With the filter out, a child can reach toward the propeller's coupling in a spa robot. Design the guard over it.

- Datum: the cover plate's top, z = 0; y to the rear from the line of two screw bosses.
- Bosses: at x ±28, y = 0, tops at z = 8, for 2.9 screws.
- The coupling's axis passes z = 15.7 at y = 0 and rises 27° to the rear. The turning bell is 30 across, from y = -1 rearward on the axis and from y = -8 at its top; in front of it stands a fixed tower, 33 across.
- Free length: y from -11 to 16, between canister and rear wall.
- A test finger of 8.6 must not get in.
- 1.2 litres a second have to pass with little loss.
- Warm chlorinated water, 20,000 a year.

An arch about the coupling's own axis keeps the water's room even all round it. Its outside has a radius of 22.4 and it is 1.8 thick, so 5.7 remain to the bell and about 4 to the tower.

Ten slots of 5.6 × 9.8 pierce the roof, too narrow for the test finger, with about 490 mm² between them. That alone would be tight for the flow, so the hood also leaves its ends open, where tower and bell fill the middle, and its lower edges stand 8 above the plate, still less than 8.6. The open end toward the rear wall has yet to be tried with the test finger.

It is moulded in ABS. The core fills the hood, and the slots all run straight up, so the mould needs no slides. Two feet, 2.2 thick, reach out to the bosses and take one screw each.

CAD program (CadQuery, mm):

```python
"""Intake guard. The brief's datum, the cover plate's top on the line of the bosses, lies here at y = 26, z = -1.5."""

import math
import cadquery as cq

# the jet's outlet; its z runs along the coupling's axis, which rises 27 degrees to the rear
JET = cq.Plane(
    origin=(0, 66, 34.6),
    xDir=(1, 0, 0),
    normal=(0, math.sin(math.radians(63)), math.cos(math.radians(63))),
)
DRAFT = 0.8
CLEAR_D = 3.3
GUARD_SCREWS, GUARD_SEAT, GUARD_U, GUARD_HOOD = [(28, 26), (-28, 26)], 6.5, (16, 40), 22.4
GUARD_HOLES = [(x, u) for x in (-15, -7.5, 0, 7.5, 15) for u in (22.4, 33.6)]


def prism(where, width, length, radius, z0, z1, draft=DRAFT):
    """The rounded rectangle at z0, drawn to z1 with draft; a negative draft widens it."""
    inset = abs(z1 - z0) * math.tan(math.radians(draft))
    base = cq.Sketch().rect(width, length).vertices().fillet(radius)
    top = (
        cq.Sketch()
        .rect(width - 2 * inset, length - 2 * inset)
        .vertices()
        .fillet(radius - inset)
    )
    return (
        cq.Workplane("XY", origin=(*where, z0))
        .placeSketch(base, top.moved(cq.Location(cq.Vector(0, 0, z1 - z0))))
        .loft(ruled=True)
    )


def guard_skin(inset=0.0):
    r = GUARD_HOOD
    profile = (
        cq.Workplane(JET)
        .polyline([(-r, -r), (r, -r), (r + 1.5, 45), (-r - 1.5, 45)])
        .close()
    )
    if inset:
        profile = profile.offset2D(-inset, "intersection")
    return (
        profile.extrude(-90)
        .edges(cq.selectors.ParallelDirSelector(JET.zDir))
        .edges(">Z")
        .fillet(r - 0.5 - inset)
    )


def make_intake_guard():
    guard = guard_skin()
    for x, u in GUARD_SCREWS:
        guard = guard.union(
            prism((x * 0.925, u), abs(x) * 0.45, 9, 2, GUARD_SEAT, GUARD_SEAT + 2.2)
        )
    guard = guard.cut(guard_skin(1.8))

    keep = (
        cq.Workplane("XY", origin=(0, sum(GUARD_U) / 2, GUARD_SEAT))
        .rect(80, GUARD_U[1] - GUARD_U[0])
        .extrude(60 - GUARD_SEAT, taper=DRAFT)
    )
    guard = guard.intersect(keep)

    for hole in GUARD_HOLES:
        upper = prism(hole, 5.6, 9.8, 2.7, 30, 60, -0.6)
        lower = prism(hole, 5.6, 9.8, 2.7, 30, 0, 0.6)
        guard = guard.cut(upper.union(lower))

    screws = cq.Workplane("XY").pushPoints(GUARD_SCREWS).circle(CLEAR_D / 2).extrude(12)
    return guard.cut(screws)


result = make_intake_guard()
```
